The thumb of a prosthetic hand is turned by a toothed piece on its shaft, which also pulls the link to the fingers. Angles are about the thumb's axis, anticlockwise from x.
- Pinion: 13 teeth, module 0.6, 25°, profile shift +0.25, axis 29.7 mm away; the ratio is 86 to 13. Over the thumb's travel it meets this part from -148.2° to -113.5°.
- Thumb shaft: a hexagon of 8.04 mm across flats, its corners turned down to 9.1 mm diameter.
- Link pin: 4.02 mm, pressed in at radius 20, -103°. It is pulled with up to 1,500 N.
- A switch striker swings on that pin for setting, then is clamped by an M2 screw at (0.7, -9.2).
- Depth: 5.2 mm between the frame's wall and the link.
- Torque: 12.9 N m at full grip, 22 N m at overload.
- Half a million full grips, in grease; 600 pieces a year.

The thumb turns less than 35°, so a full 86-tooth wheel would be mostly dead weight. I keep a wedge from -156° to -91°. That leaves nearly two teeth beyond the contact at the shut end. At the other end it gives the link pin a solid bed, with 2.9 mm of metal between its hole and the tooth roots.

At 4.76 mm the part nearly fills the depth, because the teeth need the width: they see 12.9 N m / 25.8 mm = 500 N at full grip and 850 N at overload. For flank wear I choose 16MnCr5, case-hardened.

The blank is laser-cut and the hexagon broached. The teeth are then hobbed on the hexagon, so they run true to the thumb. A hub of 6 mm radius leaves 1.4 mm at the hexagon's corners.

The striker's screw passes through a 3.2 mm hole, which lets it shift while the striker is set.

The model, in build123d:

```python
"""Sector."""

import math
from build123d import *

def polar(radius, angle, centre=(0, 0)):
    return centre[0] + radius * math.cos(math.radians(angle)), centre[1] + radius * math.sin(math.radians(angle))


def heading(a, b):
    return math.degrees(math.atan2(b[1] - a[1], b[0] - a[0]))


LEAD = 0.3  # lead-in chamfers
PRESSURE_ANGLE, BACKLASH = 25, 0.04
SECTOR = (0.6, 86, -0.25)


def tip_d(gear):
    return gear[0] * (gear[1] + 2 + 2 * gear[2])


THUMB_CRANK = polar(20, -103)
SECTOR_T = 4.76
SECTOR_HUB_R = 6
SECTOR_FROM = -156
SECTOR_TO = -91
LINK_PIN_D = 4
STRIKER_SCREW_AT = (0.7, -9.2)
SETTING_HOLE_D = 3.2  # lets the striker swing on the link pin, 0.35 either way at the switch, before its screw clamps it
SECTOR_HEX = 8.1
SECTOR_HEX_R = 0.5


def across(y):
    """The plane at station y; a sketch on it has the hand's x and z, and its normal points to -y."""
    return Plane.XZ.offset(-y)


def along(at, y, angle=0, way=1):
    """A place on the axis through at, with the piece's z along y (way -1: against it) and its x at the angle."""
    x, z = polar(1, angle)
    return Location(Plane((at[0], y, at[1]), x_dir=(x, 0, z), z_dir=(0, way, 0)))


def closed(arcs):
    """A face bounded by arcs (start, middle, end), with straight lines between them."""
    edges = []
    for (start, middle, end), following in zip(arcs, arcs[1:] + arcs[:1]):
        if math.dist(start, end) > 1e-6:
            edges.append(Edge.make_three_point_arc(start, middle, end))
        if math.dist(end, following[0]) > 1e-6:
            edges.append(Edge.make_line(end, following[0]))
    return Face(Wire(edges))


def cornered(corners):
    """A polygon through (x, y) or (x, y, corner radius)."""
    arcs = []
    for before, (x, y, *radius), after in zip(corners[-1:] + corners, corners, corners[1:] + corners[:1]):
        radius, coming = sum(radius), heading(before, (x, y))
        turn = (heading((x, y), after) - coming + 180) % 360 - 180
        side = math.copysign(90, turn)
        centre = polar(radius, coming + side, polar(-radius * abs(math.tan(math.radians(turn / 2))), coming, (x, y)))
        arcs.append([polar(radius, coming - side + turn * part, centre) for part in (0, 0.5, 1)])
    return closed(arcs)


def belted(circles):
    """The outline that runs anticlockwise round circles (x, y, radius); a negative radius is a hollow."""
    normals = [heading(a, b) - math.degrees(math.acos((a[2] - b[2]) / math.dist(a[:2], b[:2]))) for a, b in zip(circles, circles[1:] + circles[:1])]
    arcs = []
    for (x, y, radius), coming, going in zip(circles, normals[-1:] + normals, normals):
        turn = (going - coming) % 360 if radius >= 0 else -((coming - going) % 360)
        arcs.append([polar(radius, coming + turn * part, (x, y)) for part in (0, 0.5, 1)])
    return closed(arcs)


def flank(gear, inner=False):
    """(radius, half the tooth's angle) from root to tip; inner: of the gap in a ring gear."""
    module, count, shift = gear
    pressure = math.radians(PRESSURE_ANGLE)
    pitch_r = module * count / 2
    base_r = pitch_r * math.cos(pressure)
    root_r, tip_r = pitch_r + module * (shift - (1 if inner else 1.25)), pitch_r + module * (shift + (1.25 if inner else 1))
    thickness = module * (math.pi / 2 + 2 * shift * math.tan(pressure)) + (BACKLASH if inner else -BACKLASH)
    involute = lambda angle: math.tan(angle) - angle
    radii = [root_r + (tip_r - root_r) * k / 5 for k in range(6)]
    return [(r, math.degrees(thickness / 2 / pitch_r + involute(pressure) - involute(math.acos(min(base_r / r, 1))))) for r in radii]


def teeth(gear, inner=False):
    """An involute gear's outline with a tooth on +x; inner: the hole of a ring gear, with a gap on +x."""
    points, step, edges = flank(gear, inner), 360 / gear[1], []
    (root_r, root_half), (tip_r, tip_half) = points[0], points[-1]
    for middle in (k * step for k in range(gear[1])):
        edges += [Edge.make_spline([Vector(polar(r, middle - half)) for r, half in points]),
                  Edge.make_three_point_arc(*[polar(tip_r, middle + side * tip_half) for side in (-1, 0, 1)]),
                  Edge.make_spline([Vector(polar(r, middle + half)) for r, half in points[::-1]]),
                  Edge.make_three_point_arc(*[polar(root_r, middle + a) for a in (root_half, step / 2, step - root_half)])]
    return Face(Wire(edges))


def section(profile):
    """A turned piece's half section, to be revolved about z."""
    return Plane.XZ * cornered(profile)


def drilled(diameter, depth, lead=0):
    """What a drill removes from z = 0 down to the depth, with its point."""
    mouth = [(diameter / 2 + lead, 0), (diameter / 2, -lead)] if lead else [(diameter / 2, 0)]
    return Solid.revolve(section([(0, 0), *mouth, (diameter / 2, -depth), (0, -depth - 0.18 * diameter)]), 360, Axis.Z)


def cut(tool, *places):
    """Takes the tool out of the piece that is being built, at each place."""
    with Locations(*places):
        add(tool, mode=Mode.SUBTRACT)


def from_front(y, *points):
    return [along(at, y, way=-1) for at in points]


def hexagon(size, radius=0):
    return cornered([(*polar(size / math.sqrt(3), a), radius) for a in range(0, 360, 60)])


def sector_blank(rim):
    """Hub and straight sides, out to an arc of the radius rim."""
    sides = belted([(0, 0, SECTOR_HUB_R), (*polar(tip_d(SECTOR) / 2, SECTOR_FROM), 0), (*polar(40, (SECTOR_FROM + SECTOR_TO) / 2), 0),
                    (*polar(tip_d(SECTOR) / 2, SECTOR_TO), 0)])
    return sides & Face(Wire.make_circle(rim))


with BuildPart() as sector:
    with BuildSketch(across(SECTOR_T)):
        add(sector_blank(30))
        add(teeth(SECTOR), mode=Mode.INTERSECT)
        add(hexagon(SECTOR_HEX, SECTOR_HEX_R), mode=Mode.SUBTRACT)
    extrude(amount=SECTOR_T)
    cut(drilled(LINK_PIN_D, SECTOR_T, LEAD), *from_front(0, THUMB_CRANK))
    cut(drilled(SETTING_HOLE_D, SECTOR_T), *from_front(0, STRIKER_SCREW_AT))

result = sector.part
```
